Close the driven end of a brush hood and carry the roller's bearing block; 300 a year. Datum: roller axis, x forward, z up; the driven end is the right one, looking along x, so your inner face looks toward +y.

The hood is 2 mm sheet, outside through (-55, 0), (-55, 55), (-40, 68), (40, 68), (49, 37), (71, 37), (77, 28), (77, 3). Nine 4.5 mm holes, 6 mm from its end, lie at (-55, 15), (-55, 37), (-47.4, 61.5), (-25, 68), (23, 68), (44.5, 52.6), (58.5, 37), (74, 32.5) and (77, 15).

The block sits inside. Its spigot is 32.95 across and 2 long, with M5 threads at x ±21; its 28 mm bearing ends flush with the spigot and must be kept in. A 12 mm shaft passes out to a belt that pulls up with 377 N, 26 mm beyond your inner face. Water must not follow the shaft.

At the lowest setting the axis is 30 mm above the glass, tilted 4°. Keep 4 mm clear.

This plate locates the shaft, so it is milled from 12 mm 6061-T6. Its outline is the hood's inner section. Nine M4 threads, 7.2 deep, go into its edge at mid-thickness; 12 mm leaves 4 mm of metal on each side of them.

On the inner face a recess 33 mm across and 2.2 deep centres the block's spigot, so the belt's pull goes through the spigot and not through the screws. Two 5.5 mm holes at x ±21 take those. The recess and the 22 mm bore are cut in one set-up, so bearing and seal share an axis.

The bore takes a 12 x 22 x 7 lip seal from outside. Since it is smaller than the bearing, the recess floor overlaps the outer ring by 3 mm and keeps it in, with 0.2 mm of end play.

Below the axis the plate narrows to a foot at z -24, from x -18 to 16. Tilted 4° at the lowest setting, that edge is still about 5 mm above the glass.

The part in build123d (millimetres):

```python
"""Drive end plate."""

import math
from functools import cache
from build123d import *

PITCH = {3: 0.5, 4: 0.7, 5: 0.8, 6: 1, 8: 1.25}
CLEAR = {3: 3.4, 4: 4.5, 5: 5.5, 6: 6.6, 8: 9}
END_THREAD = 7.2
HOOD_T = 2
HOOD_TOP = 68
HOOD = [(-55, 0), (-55, 55), (-40, HOOD_TOP), (40, HOOD_TOP), (49, 37), (71, 37), (77, 28), (77, 3)]
END_T, END_FOOT = 12, [(16, -24), (-18, -24)]
HOOD_SCREWS = [(0, 15), (0, 37), (1, 10), (2, 15), (2, 63), (3, 16), (4, 9.5), (5, 5.4), (6, 13)]  # face of the hood, distance along it
PILOT = (33, 2.2)
BEARING_SCREWS = 42
SEAL_SEAT = 22  # 12 x 22 x 7 seal
UP = (Align.CENTER, Align.CENTER, Align.MIN)


def at(point, axis=(0, 0, 1), across=None):
    """A place whose z points along axis."""
    axis = Vector(axis).normalized()
    across = Vector(across or ((1, 0, 0) if abs(axis.X) < 0.9 else (0, 1, 0)))
    return Location(Plane(point, across - axis * axis.dot(across), axis))


def up(z):
    return Pos(0, 0, z)


def ring_of(circle, count=4, first=45):
    return [Rot(0, 0, first + k * 360 / count) * Pos(circle / 2, 0, 0) for k in range(count)]


def on_face(section, face, along, y=0):
    """A place on one face of a section that runs clockwise in x and z; its z points out of that face."""
    (x0, z0), (x1, z1) = section[face], section[(face + 1) % len(section)]
    way = Vector(x1 - x0, 0, z1 - z0).normalized()
    return at(Vector(x0, y, z0) + way * along, (-way.Z, 0, way.X), way)


def inset(points, by):
    """A clockwise outline with each edge moved inward by its own distance."""
    lines = []
    for (x0, y0), (x1, y1), d in zip(points, [*points[1:], points[0]], by):
        length = math.hypot(x1 - x0, y1 - y0)
        a, b = (y1 - y0) / length, (x0 - x1) / length
        lines.append((a, b, a * x0 + b * y0 + d))
    return [((c * e - b * f) / (a * e - b * d), (a * f - c * d) / (a * e - b * d)) for (a, b, c), (d, e, f) in zip([lines[-1], *lines], lines)]


def outline(points, plane=Plane.XY, radius=0):
    with BuildSketch(plane) as sketch:
        with BuildLine():
            Polyline(*points, close=True)
        make_face()
        if radius:
            fillet(sketch.vertices(), radius)
    return sketch.sketch


def rod(places, d, length, mode=Mode.ADD):
    """A cylinder that stands on each place."""
    with Locations(*places):
        Cylinder(d / 2, length, align=UP, mode=mode)


def holes(places, d, depth):
    """A hole down from each place."""
    rod([p * up(-depth) for p in places], d, depth + 0.5, Mode.SUBTRACT)


def tapped(places, d, depth, pitch=None):
    """A blind thread down from each place, with three pitches of drilled hole and the drill's point under it."""
    pitch = pitch or PITCH[d]
    core, floor = (d - pitch) / 2, -depth - 3 * pitch
    half = outline([(0, 0), (d / 2, 0), (d / 2, -depth), (core, -depth), (core, floor), (0, floor - 0.6 * core)], Plane.XZ)
    for p in places:
        revolve(p * half, Axis(p.position, Plane(p).z_dir), mode=Mode.SUBTRACT)


END_SCREWS = [on_face(HOOD, face, along) for face, along in HOOD_SCREWS]


def side(s, x, y, z):
    """A place on the left (1) or right (-1) side; its z points outward."""
    return at((x, s * y, z), (0, s, 0))


def hood_inside():
    return outline(inset([*HOOD, *END_FOOT], [*[HOOD_T] * 7, 0, 0, 0]), Plane.XZ, 3)


def end_plate(inward, *bores):
    """Lies in the hood's end, which is screwed to its edge. Its inner face is recessed for the bearing block's spigot; bores go on from there."""
    face = side(inward, 0, END_T / 2, 0)
    with BuildPart() as plate:
        extrude(hood_inside(), amount=END_T / 2, both=True)
        for d, depth in (PILOT, *bores):
            holes([face], d, depth)
        holes([face * p for p in ring_of(BEARING_SCREWS, 2, 0)], CLEAR[5], END_T)
        tapped([p * up(-HOOD_T) for p in END_SCREWS], 4, END_THREAD)
    return plate.part


@cache
def make_drive_end_plate():
    return end_plate(1, (SEAL_SEAT, END_T))


result = make_drive_end_plate()
```
